Each of the rover's two cameras looks forward through a fisheye lens that needs shade from stray light and protection from knocks. Please design the hood.

Datum: the lens axis where it leaves the front face of the camera bar. The lens is 14 mm in diameter and ends 31 mm ahead of that face. Its field is 150° all round, and the hood must not cut into it. Two M2.5 screws, 13 mm to either side of the axis, come from the front through hood and bar into the camera. They must hold the hood too. The bar's face reaches 28.5 mm above the axis and 12.5 mm below it. The two axes are 115 mm apart. Use is indoors, in dust. We need two a year.

The field's edge lies 75° off the axis, so the mouth may stand only a little ahead of the lens. I make the hood 34 mm long, which puts the mouth 3 mm ahead. The opening's lower wall is 15.3 mm from the axis, and there the view would be cut only beyond 15.3 / tan 75° = 4.1 mm.

It is milled from a block of 6061-T6 and painted matt black inside against reflections. The walls are 1.2 mm thick. The room inside has 4.2 mm corner radii, so an ordinary end mill can reach its full depth. The 2 mm back has a 15 mm hole for the lens and two 2.9 mm holes. Both screw heads sit inside and are reached through the mouth.

A brow rises 9 mm at the back and slopes down toward the mouth. A slot 9 mm deep, milled from behind, takes out its spare metal.

CAD program (CadQuery, mm):

```python
"""Camera hood."""

import cadquery as cq

CLEAR = {2: 2.4, 2.5: 2.9, 3: 3.4, 4: 4.5}
HOOD_W, HOOD_H, HOOD_L, HOOD_RISE, HOOD_WALL, HOOD_BACK = 50, 33, 34, 9, 1.2, 2
HOOD_POCKET, HOOD_POCKET_DEEP = (46, 5), 9  # in the back of its brow
LENS_D = 14
CAMERA_SCREWS = (-13, 13)

half = HOOD_H / 2
cavity = (
    cq.Workplane("XY", origin=(0, 0, HOOD_BACK))
    .rect(HOOD_W - 2 * HOOD_WALL, HOOD_H - 2 * HOOD_WALL)
    .extrude(HOOD_L)
    .edges("|Z")
    .fillet(4.2)  # round corners
)
hood = (
    cq.Workplane("YZ")
    .polyline([(-half, 0), (half + HOOD_RISE, 0), (half + HOOD_RISE, 3), (half, HOOD_L - 8), (half, HOOD_L), (-half, HOOD_L)])
    .close()
    .extrude(HOOD_W / 2, both=True)
    .cut(cavity)
    .copyWorkplane(cq.Workplane("XY"))
    .pushPoints([(0, half + HOOD_POCKET[1] / 2)])
    .slot2D(*HOOD_POCKET)
    .cutBlind(HOOD_POCKET_DEEP)
    .pushPoints([(0, 0)])
    .circle((LENS_D + 1) / 2)
    .cutBlind(HOOD_L)
    .pushPoints([(x, 0) for x in CAMERA_SCREWS])
    .circle(CLEAR[2.5] / 2)
    .cutBlind(HOOD_L)
)

result = hood
```
